- The floor under a wheelchair's left wheels on a tracked base. It keeps them from rolling off sideways.
- Datum: x rearwards along the machine, y outward from its centre line, z from the ground.
- It rests on two tubes at x = 97.5 and 657.5, tops at z = 101. Each takes a 6 mm lock pin at y = 207 and an M6 screw at y = 320.
- Outside, the track frame's parts begin at y = 342. Behind x = 757, the drive axle and its nut reach in to y = 328. Ahead of that, a screw head at (x, z) = (752, 130) reaches in to y = 339.7, and other heads and nuts pass y = 342 only below z = 100.8. Inside, keep beyond y = 130.
- Rear: two M6 ramp-hinge screws at x = 739, y = 185.5 and 304.5.
- Front: a tie-down bracket needs an upright face at y = 339, with M6 studs at (x, z) = (14, 145) and (42, 134).
- A 25 mm wheel strap is looped on at x = 390. A wheel chock takes M4 screws at x = 562, y = 203 and 319.
- A cable clip holds the inner edge at x = 720.
- Load: 555 N from a wheel anywhere. Wet, salty. 200 a year.

A wheel midway between the tubes bends the deck with 555 × 560 / 4 = 77.7 N m. The flat floor alone, in 3 mm 5052, would see 314 MPa and yield at 193 MPa. The edges that guide the wheel therefore also carry it.

The outer edge is bent up into a wall that reaches z = 196. Beside it, a wheel causes less than 30 MPa. It stays high to x = 730, past the rear tube, and a low toe goes on to the hinge. The inner edge is a 28 mm lip at 45 degrees, which steers the wheel back and ends at y = 145. Beside it the stress is at most 135 MPa.

All holes are laser cut in the flat, and two bends finish the shape. The wall has two 40 × 5 mm slots for the strap and holes for pressed-in studs. The lip has two 3.9 mm holes for the clip. Near the front are a hand slot for carrying and a 9 mm drain. The deck is powder coated.

The hand slot lies behind the front tube, with its middle at x = 133. At x = 26, near the nose, it would leave a strip of floor 12 mm wide and 94 mm long, and a wheel there would bend it with 555 × 94 / 8 = 6.5 N m. That is 362 MPa, so the strip would yield. Behind the tube no narrow strip hangs free: the floor ahead of the slot is 119 mm wide and rests on the tube.

CAD program (FreeCAD, mm):

```python
"""Left deck, mirrored from the right one. Its y is 0 on the wall's inner face and runs inward: 339 less the brief's y."""

import math
import FreeCAD as App
import Part
from FreeCAD import Vector

LEFT, RIGHT = -1, 1
SIDES = (LEFT, RIGHT)
CLEAR = {3: 3.4, 4: 4.5, 5: 5.5, 6: 6.6, 8: 9, 10: 11, 12: 13}  # ISO 273 clearance holes
EDGE_BREAK = 0.3  # brushed onto the blanks of sheet pieces over 300 long; the shorter ones are tumbled
SHEET_T, SHEET_R = 3, 4
DECK_Z, DECK_X0, DECK_X1, DECK_Y, WALL_Y, DECK_NOSE_R = 104, 2, 754, 170, 339, 80
WALL_X1 = 730
WALL_TOE = [(DECK_X1, 112, 2), (WALL_X1, 122, 10)]  # carries the wall on to the ramp's hinge
WALL_TOP = [(WALL_X1, 193, 22), (382, 196, 300), (DECK_X0, 157, 20)]  # the nose, between tie-down bracket and track, goes round the bracket's front stud
LIP_X0, LIP_L, LIP_ANGLE = 83, 28, 45
CLIP_X = 720
CLIP_SCREW_AT = 22
CLIP_SCREW_PITCH = 14
CLIP_HOLE = 3.9
HAND_SLOT_AT, HAND_SLOT_SIZE, DRAIN_AT, DRAIN_D = (133, 270), (24, 94), (76, 272), 9  # the slot lies behind the front tube, so that no narrow strip hangs free at the nose
STRAP_X, STRAP_SLOT_L, STRAP_SLOT_W, STRAP_SLOT_ZS, STRAP_HOLE_Z = 390, 40, 5, (170, 184), 159
DECK_SCREW_Y = 320
LOCK_PIN_Y = 207
CHOCK_AT = (562, 261)
CHOCK_SCREW_PITCH = 116
HORN_STUDS = [(14, 145), (42, 134)]
HINGE_X = 768
RAMP_Y = 245
LEAF_HOLE = 29
LUG_W = 25
KNUCKLE_W = 90
FRICTION_T = 2
FRICTION_V = KNUCKLE_W / 2 + FRICTION_T
LUG_V = FRICTION_V + LUG_W / 2
BAR_XS = (97.5, 657.5)


def outline(*corners):
    """A face in XY through corners (x, y) or (x, y, radius)."""
    points = [Vector(c[0], c[1], 0) for c in corners]
    ends, arcs = [], []
    for i, corner in enumerate(corners):
        p = points[i]
        if len(corner) < 3:
            ends.append((p, p))
            arcs.append(None)
            continue
        radius = corner[2]
        a = (points[i - 1] - p).normalize()
        b = (points[(i + 1) % len(points)] - p).normalize()
        half = a.getAngle(b) / 2
        start, end = p + a * (radius / math.tan(half)), p + b * (radius / math.tan(half))
        middle = p + (a + b).normalize() * (radius / math.sin(half) - radius)
        ends.append((start, end))
        arcs.append(Part.Arc(start, middle, end).toShape())
    edges = []
    for i, arc in enumerate(arcs):
        edges.append(Part.LineSegment(ends[i - 1][1], ends[i][0]).toShape())
        if arc:
            edges.append(arc)
    return Part.Face(Part.Wire(edges))


def disc(x, y, d):
    """A round face in XY."""
    return Part.Face(Part.Wire([Part.Circle(Vector(x, y, 0), Vector(0, 0, 1), d / 2).toShape()]))


def slot(x, y, length, width):
    """A face in XY with round ends, long in x."""
    r = width / 2
    dx = length / 2 - r
    a, b = Vector(x - dx, y - r, 0), Vector(x + dx, y - r, 0)
    c, d = Vector(x + dx, y + r, 0), Vector(x - dx, y + r, 0)
    return Part.Face(Part.Wire([
        Part.LineSegment(a, b).toShape(),
        Part.Arc(b, Vector(x + dx + r, y, 0), c).toShape(),
        Part.LineSegment(c, d).toShape(),
        Part.Arc(d, Vector(x - dx - r, y, 0), a).toShape(),
    ]))


def panel(plane, profile, cutouts):
    """A flat piece of sheet that stands on that plane, less its cut-outs."""
    up = Vector(0, 0, SHEET_T)
    flat = profile.extrude(up).cut([c.extrude(up) for c in cutouts])
    return flat.transformed(plane.toMatrix())


def bend(sheet, start, end, angle, t, r):
    """The bend up on the edge start-end of a sheet that lies t thick on that plane, and the plane of the flange to its left."""
    a, b = sheet.multVec(Vector(*start)), sheet.multVec(Vector(*end))
    up = sheet.Rotation.multVec(Vector(0, 0, 1))
    along = (b - a).normalize()
    centre = a + up * (t + r)
    edge = Part.Face(Part.makePolygon([a, b, b + up * t, a + up * t, a]))
    turn = App.Rotation(along, angle)
    flange = App.Placement(centre + turn.multVec(a - centre), turn * App.Rotation(along, up.cross(along), up))
    return edge.revolve(centre, along, angle), flange


def brushed(sheet, t, size):
    """A piece of sheet t thick with its outline and cut-outs broken by that size on both faces. Round holes stay square, for screws and clinch studs."""
    if not size:
        return sheet
    burrs = []
    for edge in sheet.Edges:
        if abs(edge.Length - t) < 0.001 or edge.isClosed():
            continue
        faces = sheet.ancestorsOfType(edge, Part.Face)
        start = edge.valueAt(edge.FirstParameter)
        a, b = (face.normalAt(*face.Surface.parameter(start)) for face in (faces[0], faces[-1]))
        if abs(a.dot(b)) < 0.01:
            corner = start + (a + b) * (size / 2)
            profile = Part.Face(Part.makePolygon([corner, corner - a * (2 * size), corner - b * (2 * size), corner]))
            curve = edge.Curve
            if isinstance(curve, Part.Circle):
                angle = math.degrees(edge.LastParameter - edge.FirstParameter)
                burrs.append(profile.revolve(curve.Center, curve.Axis, angle))
            else:
                burrs.append(profile.extrude(edge.valueAt(edge.LastParameter) - start))
    return sheet.cut(burrs)


CHOCK_SCREWS = [(CHOCK_AT[0], CHOCK_AT[1] + s * CHOCK_SCREW_PITCH / 2) for s in SIDES]
LUG_SCREWS = [(HINGE_X - LEAF_HOLE, RAMP_Y + s * LUG_V) for s in SIDES]
CLIP_SCREWS = [(s * CLIP_SCREW_PITCH / 2, CLIP_SCREW_AT) for s in SIDES]
DECK_PLANE = App.Placement(Vector(0, -WALL_Y, DECK_Z - SHEET_T), App.Rotation())
WALL_PLANE = App.Placement(Vector(0, SHEET_T, 0), App.Rotation(Vector(1, 0, 0), 90))


def make_right_deck(edge_break=EDGE_BREAK):
    """y is 0 on the wall's inner face."""
    edge, root = WALL_Y - SHEET_R, DECK_Z + SHEET_R

    x, y = HAND_SLOT_AT
    dx, dy = HAND_SLOT_SIZE[0] / 2, HAND_SLOT_SIZE[1] / 2
    cutouts = [outline((x - dx, y - dy, 8), (x + dx, y - dy, 8), (x + dx, y + dy, 8), (x - dx, y + dy, 8))]
    for d, places in ((DRAIN_D, [DRAIN_AT]), (CLEAR[6], [*LUG_SCREWS, *((x, y) for x in BAR_XS for y in (LOCK_PIN_Y, DECK_SCREW_Y))]), (CLEAR[4], CHOCK_SCREWS)):
        cutouts += [disc(x, y, d) for x, y in places]
    deck = panel(DECK_PLANE, outline((DECK_X0, DECK_Y, DECK_NOSE_R), (DECK_X1, DECK_Y), (DECK_X1, edge), (DECK_X0, edge)), cutouts)
    wall_corner = bend(DECK_PLANE, (DECK_X0, edge), (DECK_X1, edge), 90, SHEET_T, SHEET_R)[0]

    cutouts = [slot(STRAP_X, z, STRAP_SLOT_L, STRAP_SLOT_W) for z in STRAP_SLOT_ZS]
    cutouts += [disc(STRAP_X + s * (STRAP_SLOT_L - STRAP_SLOT_W) / 2, STRAP_HOLE_Z, STRAP_SLOT_W) for s in SIDES]
    cutouts += [disc(x, z, 6) for x, z in HORN_STUDS]  # for M6 self-clinching studs
    wall = panel(WALL_PLANE, outline((DECK_X0, root), (DECK_X1, root), *WALL_TOE, *WALL_TOP), cutouts)

    lip_corner, lip_plane = bend(DECK_PLANE, (DECK_X1, DECK_Y), (LIP_X0, DECK_Y), LIP_ANGLE, SHEET_T, SHEET_R)
    cutouts = [disc(DECK_X1 - CLIP_X + x, y, CLIP_HOLE) for x, y in CLIP_SCREWS]
    lip = panel(lip_plane, outline((0, 0), (DECK_X1 - LIP_X0, 0), (DECK_X1 - LIP_X0, LIP_L, LIP_L - 2), (0, LIP_L, 18)), cutouts)

    sheet = deck.multiFuse([wall_corner, wall, lip_corner, lip]).removeSplitter()
    return brushed(sheet, SHEET_T, edge_break)


shape = make_right_deck()

result = shape.mirror(Vector(0, 0, 0), Vector(0, 1, 0))
Part.show(result)
```
